Part: the shaft of a quadcopter motor, up to 19,000 rpm under load. It carries rotor and propeller, and must come out of its bearings by hand for service.

Heights from the arm's top, in mm:
- Bearings with a bore of 5 at 3 to 8 and 13.6 to 18.6. Their inner rings are 6.9 across, and the outer rings begin at 7.3.
- The rotor's bell has a bore of 5.5 and lies between 19.6 and 23.8. It must never slip.
- On it sits the propeller: bore 5, hub 7.2 high. An M5 nut 7.1 high clamps it.
- Thrust pulls the shaft up with 29 N. It must be held from below, with a light spring load on both bearings, in the 3 under the lower bearing.

Dust and damp air. 20,000 a year.

The fits decide the process. The shaft is turned from 420 stainless with stock left on, hardened, then ground. That steel hardens and resists damp air.

The bearing journal is drawn at 4.9885 mm, for grinding to 4.986 to 4.991 mm. A journal of 4.990 to 4.996 mm would not surely come out by hand: the bore of a normal-class bearing may be as small as 4.992 mm, so the tightest pair would interfere by 0.004 mm. The smaller journal leaves 0.001 to 0.014 mm of play in both inner rings. A collar of 6.8 mm bears on the upper inner ring and stays clear of the outer one. Above it, a 5.53 mm seat is a press fit in the bell.

The propeller runs on a 4.98 mm journal that ends inside the hub. The M5 thread above is 10 mm long and ends 1.2 mm above the nut.

The lower end stops 0.8 mm below the bearing, which is the height of a squeezed 1 mm O-ring. An M3 thread there takes a screw and washer, which squeeze the ring and so preload the bearings. Around this thread 12.5 mm² of steel remains, and 29 N gives 2.3 MPa. The top has a centre hole.

The part in CadQuery (millimetres):

```python
"""Motor shaft."""

import cadquery as cq

M3 = 3
M5 = 5
BEARING_BORE = 5
BEARING_W = 5
LOWER_BEARING_Z, UPPER_BEARING_Z = 3, 13.6
BASE_H = UPPER_BEARING_Z + BEARING_W
PRESS = 0.03
LEAD_IN = 0.3
JOURNAL_PLAY = 0.0115  # ground to 4.986 to 4.991, to slide by hand in the smallest bore, 4.992
CEILING_Z = 19.6
SEAT_Z = 23.8
BELL_BORE = 5.5
ORING_SQUEEZED = 0.8
SHAFT_Z, SHAFT_TOP, SHAFT_THREAD, COLLAR_D, SHAFT_TAP, CENTRE_D, CENTRE_DEPTH = LOWER_BEARING_Z - ORING_SQUEEZED, 39.3, 10, 6.8, 6.5, 2.2, 2.5
SHAFT_SEAT_TOP, PROP_JOURNAL_D = SEAT_Z - 0.2, 4.98


def half_section(points):
    """Radius and height, to be revolved about z."""
    return cq.Workplane("XZ").polyline(points).close()


journal, seat, collar, c = (BEARING_BORE - JOURNAL_PLAY) / 2, (BELL_BORE + PRESS) / 2, COLLAR_D / 2, LEAD_IN
shaft = (
    half_section([(0, SHAFT_Z), (journal - c, SHAFT_Z), (journal, SHAFT_Z + c), (journal, BASE_H), (collar, BASE_H), (collar, CEILING_Z), (seat, CEILING_Z),
                  (seat, SHAFT_SEAT_TOP - 2 * c), (PROP_JOURNAL_D / 2, SHAFT_SEAT_TOP), (PROP_JOURNAL_D / 2, SHAFT_TOP - SHAFT_THREAD), (M5 / 2, SHAFT_TOP - SHAFT_THREAD),
                  (M5 / 2, SHAFT_TOP - 0.5), (M5 / 2 - 0.5, SHAFT_TOP), (0, SHAFT_TOP)])
    .revolve(360, (0, 0), (0, 1))
    .faces(">Z").workplane().hole(CENTRE_D, CENTRE_DEPTH)
    .faces("<Z").workplane().hole(M3, SHAFT_TAP)
    .faces("<Z").workplane().hole(M3 - 0.5, SHAFT_TAP + 1.5)
)

result = shaft
```
